The connector box at the robot's foot has a service window in its flat top, and I need the lid for it. It also carries the small board with the encoder backup cells, so that board and lid lift out together.

Take the window's centre as datum. The window is 56 x 112 mm. Four M4 threads in the box sit on a 56 x 134 mm rectangle. The board is 48 x 100 mm, has four holes for M3 on a 40 x 92 mm rectangle, and must hang 8 mm below the lid's upper face. The flat top is 80 mm wide across the window's short side. The load is only the board and two AA cells. Expect weld spatter and the odd boot. 600 a year.

This is a flat cover with almost no load, so I laser cut it from 2 mm DC01 and zinc plate it. A moulded or pressed lid would need a tool for 600 pieces a year.

At 72 x 150 mm it overlaps the window by 8 mm along the sides and 19 mm at the ends, where the screws are, and it stays inside the 80 mm flat. The four screw holes are 4.5 mm, which lets the lid shift a little to find its threads.

Four more holes of 4.2 mm on the 40 x 92 rectangle take pressed-in standoffs, 8 mm long. The board screws to those from below and, at 48 x 100, passes the window with 4 mm to spare on each long side and 6 mm at each end. The corners have a 6 mm radius so that they don't catch a sleeve.

The part in CadQuery (millimetres):

```python
"""Battery lid. The origin is on the robot's swivel axis, so the window's centre lies at x = -249, y = 0. The underside is z = 0, and x runs across the window's short side."""

import cadquery as cq

CLEAR = {3: 3.4, 4: 4.5, 5: 5.5, 6: 6.6, 8: 9, 10: 11, 12: 13.5}

SHEET = 2
HATCH_AT = (-249, 0)
HATCH = (72, 150)
HATCH_SCREWS = (56, 134)
BOARD_HOLES = (40, 92)

result = (
    cq.Workplane("XY", origin=(*HATCH_AT, 0))
    .box(*HATCH, SHEET, centered=(True, True, False))
    .edges("|Z")
    .fillet(6)
    .faces(">Z")
    .workplane()
    .rarray(*HATCH_SCREWS, 2, 2)
    .hole(CLEAR[4])
    .faces(">Z")
    .workplane()
    .rarray(*BOARD_HOLES, 2, 2)
    .hole(4.2)
)
```
